The tubes of this frame have walls of only 4 mm, too thin for an M8 thread that must stay tight while the frame is pushed about. We need 4,800 thread carriers a year to sit inside, flat against the wall, behind two 9 mm holes 36 mm apart. The screws reach 11 mm past the wall's inner face. In the narrowest tube the flat inside measures 64 mm along the line of the holes, and the tube's open end is 32 mm from that line. Once the tube is built in, nobody can reach the carrier, so it must not turn or drop when both screws are out. The tubes are mild steel and are powder-coated afterwards.

One strip with both threads can't spin as two loose nuts would, and its pitch is set before it goes in. I laser-cut it from 10 mm S235 and tap two M8 holes through it, 36 mm apart.

Ten millimetres give 1.25 diameters of thread, and the 11 mm of screw use all of it. The strip is 60 mm long, which leaves 2 mm at each end on the 64 mm flat. It is 24 mm wide, so its edge stays 20 mm inside the tube's end. Its corners are rounded to 5 mm.

Between the threads lie 28 mm of plain steel. There a plug weld through the tube's wall holds the strip for good, away from both threads. They are masked for the coating.

CAD program (CadQuery, mm):

```python
"""Nut strip."""

import cadquery as cq

CLEAT_PITCH = 36
STRIP_L = 60
STRIP_W = 24
STRIP_T = 10
CLEAT_ROW = (-CLEAT_PITCH / 2, CLEAT_PITCH / 2)

STRIP_HOLES = [(0, y) for y in CLEAT_ROW]

strip = (
    cq.Workplane("XY")
    .box(STRIP_W, STRIP_L, STRIP_T, centered=(True, True, False))
    .edges("|Z")
    .fillet(5)
    .faces(">Z")
    .workplane(origin=(0, 0, STRIP_T))
    .pushPoints(STRIP_HOLES)
    .hole(8)
)

result = strip
```
